A scanner stands in a horizontal slot round the front of a robot's steel housing, and this piece closes the back of that slot, between a steel floor and roof 34 mm apart. From the robot's centre, the scanner is 266 mm ahead on the centre line and should see at least 225 degrees; the housing's side walls have their inside faces 258.5 mm out, and the slot in them ends 140 mm ahead. Frame posts behind the piece reach 162.5 mm out and 163.5 mm ahead; it carries no load, must keep hands from the electronics, and 200 are needed a year.

The view wants the wall far back at the sides, while the posts want it forward in the middle. So it is a strip with two bends: straight across at 182 mm ahead, some 18 mm clear of the posts, then swept back by 29 degrees from 175 mm out on each side.

From the scanner the bends lie 83 mm back and 175 mm out, which is 25 degrees behind square. The view is thus about 231 degrees. A straight strip would leave the slot's ends open behind it.

The ends finish 136 mm ahead, 4 mm behind the slot's own ends, so no gap shows from the side. They stop about 2 mm short of the housing, which lets the piece slip in with its floor and roof.

It is laser-cut from 1.5 mm DC01, 34 mm high, welded between floor and roof and powder coated with them.

CAD program (FreeCAD, mm):

```python
"""Slot wall."""

import math
import FreeCAD as App
import Part
from FreeCAD import Vector

SIDES = (-1, 1)  # the sheet's rear and front faces
SHELL_W = 520
SHEET_T, SHEET_R = 1.5, 1.5  # the shell and its fittings, and their inside bend radius
WALL_X = SHELL_W / 2 - SHEET_T
SLOT_H = 34
SLOT_END_Y = 140
SLOT_BACK_Y = 182
SLOT_BACK_X = 175
SLOT_WALL = [(-WALL_X + 2, SLOT_END_Y - 4), (-SLOT_BACK_X, SLOT_BACK_Y), (SLOT_BACK_X, SLOT_BACK_Y), (WALL_X - 2, SLOT_END_Y - 4)]


def arcs(corners, radii):
    """Rounds the corners of a path: for each arc its start, middle and end, each with the heading there."""
    points, found = [Vector(*p) for p in corners], []
    for before, corner, after, radius in zip(points, points[1:], points[2:], radii):
        into, out = (corner - before).normalize(), (after - corner).normalize()
        half = into.getAngle(out) / 2
        middle = corner + (out - into).normalize() * (radius * (1 / math.cos(half) - 1))
        setback = radius * math.tan(half)
        found.append([(corner - into * setback, into), (middle, (into + out).normalize()), (corner + out * setback, out)])
    return found


def bent(path, thickness, radii):
    """The section of a bent sheet, from the corners of its middle line and its inside radii."""
    radii = radii if isinstance(radii, tuple) else (radii,) * len(path)
    bends = arcs(path, [r + thickness / 2 for r in radii])
    stations = [(Vector(*path[0]), bends[0][0][1]), *(station for bend in bends for station in bend), (Vector(*path[-1]), bends[-1][-1][1])]
    faces = [[p + Vector(-way.y, way.x, 0) * (side * thickness / 2) for p, way in stations] for side in SIDES]
    edges = [Part.LineSegment(faces[0][k], faces[1][k]).toShape() for k in (0, -1)]
    for face in faces:
        edges += [Part.LineSegment(*face[k:k + 2]).toShape() for k in range(0, len(face), 3)]
        edges += [Part.Arc(*face[k:k + 3]).toShape() for k in range(1, len(face) - 1, 3)]
    return Part.Face(Part.Wire(Part.sortEdges(edges)[0]))


wall = bent(SLOT_WALL, SHEET_T, SHEET_R).extrude(Vector(0, 0, SLOT_H))

result = wall
Part.show(result)
```
